- Keeps up the grip of a copper contact on an electricity meter's blade for decades, and keeps the blade from sliding off the contact's outer end.
- Datum: the contact's bolt axis and its floor's upper face.
- Contact: a U, 20 long. Legs 17.1 apart outside and 13.3 inside; inside bend radius 1.5; top 23.6 above the floor. The legs fold back inward at the top and leave a gap of 1.9, which the blade spreads. Each leg is slit at mid-length, 1.6 wide, from 8.6 above the floor to the top.
- An M6 bolt comes up through the floor into a square nut, 13 x 13, between the legs.
- The contact stands on a live part 1.9 below the datum face. On one side, 14 from the bolt axis at 45 degrees toward the outer end, that part rises to 2.1 above the datum face. Half the contacts have this rise on the left and half on the right; the same spring fits both.
- Blade 19 x 2.4, entering from above, centred on the contact.
- Each leg needs about 100 N inward with a blade in.
- Should carry none of the 200 A.
- 400,000 a year.

The spring can be held by the nut that is there already. Its foot lies on the contact's floor, 10 wide, because the floor is flat for only 13.3 - 2 x 1.5 = 10.3 between its bends. The current passes below it.

From the foot an upright rises just past the contact's end, with a 0.5 gap. It is the blade's stop, and its top flares out by 30 degrees to lead the blade in.

Two wings fold back from the upright along the outside of the legs and touch them at mid-length. They widen to 12.2 high beyond the bend and end 0.7 above the live part. They are bent 3 degrees further than they sit, which gives the preload.

The steel is 1.21 mm C45, stamped and formed soft, then hardened. I estimate 925 MPa at the wing's root with a blade in, so the corners there are rounded to R2 above and R1.5 below. The force is to be tested.

CAD program (FreeCAD, mm):

```python
"""Jaw spring. Its foot lies under the jaw's nut, out of the current's way. The upright guides the blade; two wings press the jaw's legs together.
Drawn as it sits on the jaw; the wings are formed 3 degrees further inward."""

from math import cos, radians, sin, tan
import FreeCAD as App
import Part
from FreeCAD import Vector

M6_CLEAR = 6.4
JAW_T = 1.9
JAW_W = 20
JAW_H = 25.5
JAW_GAP = 1.9
NOSE_R = 1.9
JAW_HALF = JAW_GAP / 2 + 2 * (NOSE_R + JAW_T)
SPRING_T, SPRING_R, SPRING_FOOT = 1.21, 1.9, (10, 7.5)  # the foot's width, and its length behind the bolt
WING_LOW, WING_ROOT, WING_TOP = -1.2, 4.7, 11  # above the jaw's floor
RELIEF_R, ROOT_R, WING_STEP_R = 2, 1.5, 0.8  # a wing's inside corners: over its root, under it, and where it widens
WING_L, WING_LEAN = 9, 6  # from the knee to the tip
GUIDE_W, GUIDE_H, GUIDE_R = 15, 19, 4.5
GUIDE_FLARE, GUIDE_TIP = 30, 5.5


def toward(point, length, angle):
    return point[0] + length * cos(radians(angle)), point[1] + length * sin(radians(angle))


def both_sides(half):
    """A line that starts on the middle, with its mirror image."""
    return [(-x, y) for x, y in half[:0:-1]] + half[1:]


def strip(points, t, r):
    """Section of bent sheet about the corners of its middle line."""
    points = [Vector(x, y, 0) for x, y in points]
    ways = [(b - a).normalize() for a, b in zip(points, points[1:])]
    radius = r + t / 2
    line = [(points[0], ways[0])]  # points of the middle line, each with its direction
    for corner, a, b in zip(points[1:], ways, ways[1:]):
        half = a.getAngle(b) / 2
        reach = radius * tan(half)
        crown = corner + (b - a).normalize() * (radius / cos(half) - radius)
        line += [(corner - a * reach, a), (crown, (a + b).normalize()), (corner + b * reach, b)]
    line.append((points[-1], ways[-1]))

    left, right = [[p + Vector(-way.y, way.x, 0) * d for p, way in line] for d in (t / 2, -t / 2)]
    right.reverse()
    edges = []
    for side, other in ((left, right), (right, left)):
        for i in range(0, len(side) - 1, 3):
            edges.append(Part.LineSegment(side[i], side[i + 1]).toShape())
            if i + 3 < len(side):
                edges.append(Part.Arc(side[i + 1], side[i + 2], side[i + 3]).toShape())
        edges.append(Part.LineSegment(side[-1], other[0]).toShape())
    return Part.Face(Part.Wire(edges))


def round_edge(shape, point, r):
    """Fillet the edge whose middle is nearest to the point."""
    edge = min(shape.Edges, key=lambda e: e.CenterOfMass.distanceToPoint(point))
    return shape.makeFillet(r, [edge])


GUIDE_AT = JAW_W / 2 + 0.5 + SPRING_T / 2
GUIDE_LINE = [(-SPRING_FOOT[1], SPRING_T / 2), (GUIDE_AT, SPRING_T / 2), (GUIDE_AT, GUIDE_H), toward((GUIDE_AT, GUIDE_H), GUIDE_TIP, 90 - GUIDE_FLARE)]
KNEE = (JAW_HALF + SPRING_T / 2 - 0.02, 0)  # its round touches the middle of the jaw's leg
WING_LINE = [(0, GUIDE_AT), (KNEE[0] + GUIDE_AT * tan(radians(WING_LEAN)), GUIDE_AT), KNEE, toward(KNEE, WING_L, WING_LEAN - 90)]
WING_STEP = GUIDE_AT - SPRING_R - 1.5 * SPRING_T  # past its bend a wing widens down toward the live part

# Wings
section = strip(both_sides(WING_LINE), SPRING_T, SPRING_R)
wings = section.translated(Vector(0, 0, WING_LOW)).extrude(Vector(0, 0, WING_TOP - WING_LOW))
under = Part.makeBox(2 * JAW_W, JAW_W, JAW_H, Vector(-JAW_W, WING_STEP, WING_ROOT - JAW_H))
wings = wings.cut(round_edge(under, Vector(0, WING_STEP, WING_ROOT), WING_STEP_R))

# Foot and guide, drawn in XY and turned to YZ
section = strip(GUIDE_LINE, SPRING_T, SPRING_R).rotated(Vector(0, 0, 0), Vector(1, 1, 1), 120)
guide = section.translated(Vector(-GUIDE_W / 2, 0, 0)).extrude(Vector(GUIDE_W, 0, 0))
tip = max(guide.Faces, key=lambda face: face.CenterOfMass.z)
guide = guide.makeFillet(GUIDE_R, sorted(tip.Edges, key=lambda edge: edge.Length)[:2])

beside = Part.makeBox(GUIDE_W, 2 * JAW_W, WING_ROOT, Vector(SPRING_FOOT[0] / 2, -JAW_W, 0))
beside = round_edge(beside, Vector(SPRING_FOOT[0] / 2, 0, WING_ROOT), ROOT_R)
guide = guide.cut(beside).cut(beside.mirror(Vector(0, 0, 0), Vector(1, 0, 0)))
for x in (-GUIDE_W / 2, GUIDE_W / 2):
    guide = guide.cut(Part.makeCylinder(RELIEF_R, 2 * SPRING_T, Vector(x, GUIDE_AT - SPRING_T, WING_TOP + RELIEF_R), Vector(0, 1, 0)))

spring = wings.fuse(guide)
spring = spring.cut(Part.makeCylinder(M6_CLEAR / 2, SPRING_T + 2, Vector(0, 0, -1)))

result = spring.removeSplitter()
Part.show(result)
```
